Under the front left motor pod of a folding drone a leg must hold the pod up on landing, then fold 76° inboard until it lies along the arm; 100,000 a year. From the pivot axis, the ground is 22.9 mm below and the arm's flat underside 3.3 mm above, which the leg may use as its stop; the pivot is a 5 mm bore in a lug 4.4 mm long, open at both ends. Straight above the axis a steel roller, 2 mm across and 3 mm long, is pressed down by a spring with 7 N and can reach to 2.8 mm from the axis, to hold the leg down and folded. The leg carries at most half of a 120 g aircraft, but a knock of around 3 N at the foot should fold it rather than break it.

Half the aircraft is only 0.6 N, so holding and yielding matter more than strength. The leg's shoulder is a 3.25 mm radius round the pivot with two grooves 0.45 mm deep, 76° apart. The 7 N roller in them gives an estimated 0.07 N m, which is 3 N at the foot, 22.9 mm away.

The leg leans 14° inboard when down, so a 76° turn brings it level with the arm. Outboard of the round shoulder it has a square heel, which meets the arm's underside and stops it from splaying outward.

It is moulded in ABS with its own pivot, a 4.8 mm boss 4.6 mm long. That is 0.2 mm more than the lug, so a screw and washer on its end can't clamp it. The blade of the leg is 6.5 mm wide, thins from 5.9 to 3.7 mm across its width, and is cored from its flat back to 1.1 mm walls. The sole is cut level with the ground.

The part in CadQuery (millimetres):

```python
"""Left leg."""

import math
import cadquery as cq

CASE_WALL = 1.1
DRAFT = 0.75
EDGE_BLEND = 0.5
FAR = 150
SMALL_PILOT = 0.95
FRONT_ROTOR = (82.5, -61.8, 26.2)
LEG_PIVOT = (3.15, -3.3)
LEG_LEAN = 14
LEG_W = 6.5
LEG_THICK = (5.9, 3.7)
LEG_EYE = 3.25
LEG_FOLD = 90 - LEG_LEAN
LEG_BOSS_D = 4.8
LEG_BOSS = 4.6
ROLLER_D = 2
LEG_DETENT = 0.45
ROLLER_R = LEG_EYE - LEG_DETENT + ROLLER_D / 2


def tan(angle):
    return math.tan(math.radians(angle))


def polar(r, angle, about=(0, 0)):
    return about[0] + r * math.cos(math.radians(angle)), about[1] + r * math.sin(math.radians(angle))


def spin(corners):
    """Revolves a half section (radius, z) about z."""
    return cq.Workplane("XZ").polyline(corners).close().revolve(360, (0, 0), (0, 1))


def leg_plan(by=0):
    """Seen from the front, about the pivot: a round shoulder inboard, a heel outboard, a level sole.

    Each edge may be moved inward.
    """
    top, sole = -LEG_PIVOT[1] - 0.03 - by, -FRONT_ROTOR[2] - LEG_PIVOT[1] + by
    inner, outer = (w / math.cos(math.radians(LEG_LEAN)) for w in (by - LEG_EYE, LEG_W - LEG_EYE - by))
    corners = [
        (inner + sole * tan(LEG_LEAN), sole),
        (outer + sole * tan(LEG_LEAN), sole),
        (outer + top * tan(LEG_LEAN), top),
        (inner + top * tan(LEG_LEAN), top),
    ]
    plan = cq.Sketch().polygon([*corners, corners[0]])
    for (x, y), r in zip(corners, (0.5, 0.5, 0.4, LEG_EYE)):
        corner = cq.selectors.NearestToPointSelector((x, y, 0))
        plan = plan.vertices(corner).fillet(max(r - by, 0.2)).reset()
    return plan


def front(by=0):
    """All that lies behind the leg's sloping front, which may be moved back."""
    face = cq.Plane(
        origin=(0, 0, 0),
        xDir=(*polar(1, -LEG_LEAN), 0),
        normal=(*polar(1, -90 - LEG_LEAN), 0),
    )
    slope = (LEG_THICK[1] - LEG_THICK[0]) / LEG_W
    line = [(x, LEG_THICK[0] + slope * (x + LEG_EYE) - by) for x in (-5, 7)]
    return cq.Workplane(face).polyline([*line, (7, -FAR), (-5, -FAR)]).close().extrude(FAR, both=True)


def leg():
    """z runs forward from its flat back."""
    body = cq.Workplane("XY").placeSketch(leg_plan()).extrude(6, taper=DRAFT).intersect(front())
    body = body.faces(">Z").edges().sort(lambda e: e.Length())[-2:].fillet(EDGE_BLEND - 0.2)

    # cored from behind
    y0, y1 = -LEG_BOSS_D / 2 - 0.3, 10
    solid_end = (
        cq.Workplane("XY")
        .center(0, (y0 + y1) / 2)
        .rect(20, y1 - y0)
        .extrude(6, taper=1)
        .mirror("XY")
        .translate((0, 0, 6))
    )
    core = (
        cq.Workplane("XY")
        .placeSketch(leg_plan(CASE_WALL))
        .extrude(6, taper=DRAFT)
        .intersect(front(CASE_WALL))
        .cut(solid_end)
    )
    body = body.cut(core)

    # detent grooves, down and folded
    for angle in (90, 90 + LEG_FOLD):
        groove = (
            cq.Workplane("XY")
            .moveTo(*polar(ROLLER_R, angle))
            .circle((ROLLER_D + 0.07) / 2)
            .extrude(6, taper=0.5)
            .mirror("XY")
            .translate((0, 0, 6))
        )
        body = body.cut(groove)

    boss = LEG_BOSS_D / 2  # pivot
    body = body.union(
        spin([(0, 0), (boss, 0), (boss - 0.04, 0.3 - LEG_BOSS), (boss - 0.3, -LEG_BOSS), (0, -LEG_BOSS)])
    )

    # a screw's blind pilot hole, with its lead-in
    r, z0, z1 = SMALL_PILOT / 2, -LEG_BOSS, 4.4 - LEG_BOSS
    return body.cut(
        spin([(0, z0 - 1), (r + 0.25, z0 - 1), (r + 0.25, z0), (r, z0 + 0.3), (r, z1), (0, z1)])
    )


result = leg()
```
